The pinion drive of a sliding table needs one common base, so that reducer and pinion bearing keep their alignment when the backlash is set.

Datum: the reducer's middle, x along the rack, y away from it.

- Reducer feet: M12 at x ±70, y ±50, with nuts on top. Shaft 135 above the feet.
- Bearing pedestal, 210 x 60, centred at y = -185, with M16 bolts from above at x ±79.5.
- Machine base: M12 threads at (±122, -185) and (±80, 90). The feet sit 22 above it, of which about 2 is for adjustment.
- The motor starts at x = -118, reaches 83 to each side in y, and hangs below the feet.
- In front, a guard ends at y = -220 and a switch bracket at x = -144.
- Peak loads along x at shaft height: 17 kN at the bearing, 5.3 kN at the reducer, with 570 N m of torque.
- Damp, under a hood. 60 a year.

One 20 mm S235 plate carries both units; shims of 2 mm fill the rest of the 22 mm and set the backlash. The thickness also gives the bearing's M16 bolts 20 mm of thread. They see 17 x 135 / 159 = 14 kN.

The plan is a T. At the bearing it is 280 wide, so that the hold-down bolts at ±122 clear the pedestal's end and each see up to 17 x 155 / 244 = 11 kN of pull. Behind that it narrows by 45-degree flanks to 210, which keeps its edge at x = -105, clear of the motor that hangs down beside it. The front edge at y = -215 stays off the guard.

The reducer's screws come from below with countersunk heads, because the gap under the plate is only as high as the shims. The base bolts pass through 13.5 mm holes, which leave some room for setting.

The outline is laser-cut; the holes are drilled, countersunk and tapped.

The model, in FreeCAD:

```python
"""Drive plate."""

import FreeCAD as App
import Part
from FreeCAD import Vector


def both(offset, centre=0):
    return centre - offset, centre + offset


def grid(*axes):
    """Every point from these coordinates; each is one number or several."""
    points = [()]
    for a in axes:
        values = a if isinstance(a, (list, tuple)) else [a]
        points = [(*p, v) for p in points for v in values]
    return points


CLEAR = {3: 3.4, 4: 4.5, 5: 5.5, 6: 6.6, 8: 9, 10: 11, 12: 13.5, 16: 17.5}
SUNK_HEAD = 2.24
HEAVY = 20
TABLE_GEAR_Y = 900
PINION_BEARING_Y = 715
PINION_BEARING_Z = TABLE_GEAR_Y - PINION_BEARING_Y
PINION_BEARING_BOLTS = both(159 / 2)
TABLE_GEAR = (90, 103, 135, 130, 35, 130, 165, 280)  # NMRV 090, standing with its worm and motor below
TABLE_GEAR_FEET = grid(both(70), TABLE_GEAR[2], both(50))
DRIVE_PLATE = [(140, -215), (140, -140), (105, -105), (105, 115)]  # one side, from the middle of the reducer
DRIVE_PLATE_HOLES = [*grid(both(122), -PINION_BEARING_Z, HEAVY), *grid(both(80), 90, HEAVY)]


def holes(diameter, depth, points):
    """Holes down from a face that looks up."""
    return [Part.makeCylinder(diameter / 2, depth, Vector(*p), Vector(0, 0, -1)) for p in points]


def countersinks(screw, depth, points):
    """Countersunk holes up from a face that looks down."""
    hole_radius = CLEAR[screw] / 2
    head_radius = SUNK_HEAD * screw / 2
    tools = []
    for p in points:
        tools.append(Part.makeCylinder(hole_radius, depth, Vector(*p)))
        tools.append(Part.makeCone(head_radius, hole_radius, head_radius - hole_radius, Vector(*p)))
    return tools


def slab(outline, thickness):
    points = [Vector(x, y, 0) for x, y in outline]
    return Part.Face(Part.makePolygon(points + points[:1])).extrude(Vector(0, 0, thickness))


def mirrored(half):
    return [*half, *((-x, y) for x, y in half[::-1])]


DRIVE_PLATE_SCREWS = [(x, z, 0) for x, _, z in TABLE_GEAR_FEET]


def make_drive_plate():
    plate = slab(mirrored(DRIVE_PLATE), HEAVY)
    tools = [
        *holes(CLEAR[12], HEAVY, DRIVE_PLATE_HOLES),
        *holes(16, HEAVY, grid(PINION_BEARING_BOLTS, -PINION_BEARING_Z, HEAVY)),
        *countersinks(12, HEAVY, DRIVE_PLATE_SCREWS),
    ]
    return plate.cut(tools).removeSplitter()


result = make_drive_plate()
Part.show(result)
```
